You are designing the first mixing stage of an air ejector, where the drive jet picks up air from a vacuum chamber. When the supply is cut, the chamber must also vent back through this stage, so its way in has to stay open.

Zero is the stage's inlet face. From the drive nozzle come a 17.16 mm spigot 2.5 mm long, an M17 x 1 male thread ending at 8.5 mm, and a tapered nose with a 2.1 mm jet at 21 mm. The next stage's face is at 22 mm. It has a 17.2 mm pilot bore 3 mm deep, M17 x 1 to 10 mm, and a 10 mm mouth that begins 31 mm inside it.

All this slides in a 20 mm bore, which is open to the chamber all round from 4 mm onward. The jet is 136 Nl/min. Make 1,000 a year.

Air has to reach the jet freely in both directions, so two 7 mm ports face each other at 14 mm, with no valve. They lie beyond the thread, which ends at 10 mm, and within the open length of the bore.

Behind them, a 60 degree mouth narrows from 7 mm to a 4 mm tube. The jet leaves right at the start of this mouth. The tube then runs straight for about 29 mm, some seven diameters, so that jet and drawn air can mix.

It ends in a nose that reaches 31 mm into the next stage, to the start of that stage's mouth. The nose tapers from 8 to 5.6 mm and leaves room round it for more air.

A socket at one end and a spigot with M17 x 1 at the other keep the stages in line. The outside is 19.5 mm, which slides in the 20 mm bore.

It is turned from 6061-T6 bar in two chuckings, then cross drilled.

The part in CadQuery (millimetres):

```python
"""First stage."""

import math
import cadquery as cq

M17_D, M17_DRILL = 17, 16
DRILL_POINT = 118
BORE_D = 20
CARTRIDGE_D, EDGE = 19.5, 0.3
PILOT_D, PILOT_L, PILOT_PLAY, JOINT_TAP = 17.2, 3, 0.04, 10
SPIGOT_L, JOINT_L, RELIEF_W, RELIEF_LESS = 2.5, 8.5, 1.5, 1.4
SKIRT_D, SKIRT_STOCK, MOUTH_ANGLE, PORT_D = M17_DRILL, 0.5, 60, 7
LENGTH, SKIRT, PORTS = 22, 18.5, [14]
MOUTH, THROAT, OUTLET = 7, 4, 4
NOSE, ROOT, TIP = 31, 8, 5.6


def point(d, angle=DRILL_POINT):
    """Height of the cone that a drill leaves."""
    return d / 2 / math.tan(math.radians(angle / 2))


def body_outline():
    """A nozzle's outside from its inlet end to its shoulder."""
    return [(CARTRIDGE_D - 2 * EDGE, 0), (CARTRIDGE_D, EDGE), (CARTRIDGE_D, LENGTH - EDGE), (CARTRIDGE_D - 2 * EDGE, LENGTH)]


def thread_outline(d, start, end):
    """A male thread from its relief at start to its bevelled end."""
    root = d - RELIEF_LESS
    return [(root, start), (root, start + RELIEF_W), (d, start + RELIEF_W), (d, end - RELIEF_LESS / 2), (root, end)]


def nose_outline():
    """The spigot that centres the next piece, the thread that holds it, and the nose that reaches into it."""
    spigot = PILOT_D - PILOT_PLAY
    return [(spigot, LENGTH), (spigot, LENGTH + SPIGOT_L), *thread_outline(M17_D, LENGTH + SPIGOT_L, LENGTH + JOINT_L),
            (ROOT, LENGTH + JOINT_L), (TIP, LENGTH + NOSE)]


def socket_outline(depth):
    """The female half of a joint, from its floor out to its chamfered mouth."""
    return [(SKIRT_D - SKIRT_STOCK, depth), (SKIRT_D, depth), (SKIRT_D, JOINT_TAP), (M17_D, JOINT_TAP), (M17_D, PILOT_L), (PILOT_D, PILOT_L), (PILOT_D, EDGE), (PILOT_D + 2 * EDGE, 0)]


mouth_start = SKIRT + point(SKIRT_D - SKIRT_STOCK - MOUTH)
mouth_apex = mouth_start + point(MOUTH, MOUTH_ANGLE)  # where the converging mouth would close

end = LENGTH + NOSE
inside = [(OUTLET, end), (THROAT, mouth_apex - point(THROAT, MOUTH_ANGLE)), (MOUTH, mouth_start), *socket_outline(SKIRT)]
ports = cq.Workplane("XZ").pushPoints([(0, z) for z in PORTS]).circle(PORT_D / 2).extrude(BORE_D / 2, both=True)
nozzle = (
    cq.Workplane("XZ")
    .polyline([(d / 2, z) for d, z in body_outline() + nose_outline() + inside])
    .close()
    .revolve(360, (0, 0, 0), (0, 1, 0))
    .cut(ports)
)

result = nozzle
```
